- What it does: keeps the left wing tip of a belly-landing aircraft off the ground when a wing drops.
- Where: under a nylon tip cap that runs from 1870 to 1940 mm from the aircraft's centreline. At 1900 mm the chord is 153 mm and the underside lies about 9 mm below the chord plane, curving up toward both edges.
- Support: the cap has a solid rib inside from 1892 to 1908 mm, 24 to 98 mm behind the leading edge. The shell beside it is 2.3 mm thick.
- Load: 120 N upward, while sliding forward over grass and stones.
- It sits almost two metres out on the wing, so keep it light.
- 20 a year.

The load belongs under the cap's rib, and the glue needs more area than a narrow runner offers. So the skid is a 12 mm wide blade on a thin pad, sintered in PA12 in one piece and painted. The pad must follow a surface curved along the chord and tapering outward, which costs nothing extra when sintered.

The blade runs from 1894 to 1906 mm, inside the rib's width. It stands nearly 14 mm below the cap. Its front rises at about 31 degrees so that it rides over stones, and its two lower corners are rounded to 8 mm.

The pad is 128 x 50 mm and only 0.8 mm thick, which keeps it light. It gives 6,400 mm2 of bond. If the skid is dragged with the full 120 N, the glue sees 0.02 MPa in shear, and the pad's length resists the tipping.

The part in CadQuery (millimetres):

```python
"""Left tip skid. x points forward, and the leading edge is at x = 897 where y = 1900; y runs outward from the aircraft's centreline, z up from the chord plane."""

import math
import cadquery as cq

GLUE = 0.1
WING = [(94, 1054), (820, 1054), (1615, 1017), (1940, 880)]
WING_EDGE = ((94, 720), (820, 720), (1940, 745))  # trailing edge
FOIL = [(0, 0, 0), (0.004, 1.4, 1.2), (0.0125, 2.6, 2.05), (0.025, 3.7, 2.85), (0.05, 5.05, 3.8), (0.1, 6.8, 4.85), (0.2, 8.65, 5.55),
        (0.3, 9.3, 5.55), (0.4, 9.1, 5.2), (0.5, 8.2, 4.6), (0.6, 6.7, 3.8)]
TIP = WING[-1][0]
SKIN = 0.9
SKIN_END = 1870
TIP_SKID_Y = 1900
SKID_PAD = ((756, 884), (1874, 1924), 0.8)


def between(rows, at):
    """The second value of the rows at the first, on straight lines."""
    (a, p), (b, q) = next(((r, s) for r, s in zip(rows, rows[1:]) if at <= s[0]), rows[-2:])
    return p + (q - p) * (at - a) / (b - a)


def chord(y):
    """Leading and trailing edge of the wing's inner face."""
    return between(WING, y), between(WING_EDGE, y)


def foil(y, out):
    """The lower half of the section at y, grown by out and closed on the chord."""
    nose, tail = chord(y)
    size = nose - tail
    slope = FOIL[-1][2] / 100 / (1 - FOIL[-1][0])
    base = [cq.Vector(nose - at * size, -depth * size / 100) for at, _, depth in FOIL]
    ways = [
        cq.Vector(0, -1),
        *((b - a).normalized() + (c - b).normalized() for a, b, c in zip(base, base[1:], base[2:])),
        cq.Vector(-1, slope),
    ]
    points = [p + cq.Vector(-w.y, w.x).normalized() * out for p, w in zip(base, ways)]
    lift = out * math.hypot(1, slope)
    return (
        cq.Workplane("XZ", origin=(0, y, 0))
        .spline(points, tangents=[ways[0].normalized(), ways[-1].normalized()], scale=False)
        .lineTo(tail - out, out * slope - lift)
        .lineTo(tail - out, 0)
        .close()
        .val()
    )


def wing(out, start, end):
    """The lower half of the left wing's tip between two stations, grown by out from the skin's inner face."""
    return cq.Workplane(obj=cq.Solid.makeLoft([foil(start, out), foil(end, out)], True))


def make_left_tip_skid():
    nose, tail = chord(TIP_SKID_Y)
    skid = (
        cq.Workplane("XZ", origin=(0, TIP_SKID_Y, 0))
        .polyline([(tail + 22, -1), (tail + 30, -19), (nose - 55, -23), (nose - 22, -3)])
        .close()
        .extrude(6, both=True)
        .edges("|Y")
        .filter(lambda e: e.Center().z < -10)
        .fillet(8)
    )
    xs, ys, thickness = SKID_PAD
    slab = (
        cq.Workplane("XY")
        .box(xs[1] - xs[0], ys[1] - ys[0], 29, centered=False)
        .translate((xs[0], ys[0], -30))
    )
    pad = wing(SKIN + GLUE + thickness, *ys).intersect(slab)
    return skid.union(pad).cut(wing(SKIN + GLUE, SKIN_END, TIP))


result = make_left_tip_skid()
```
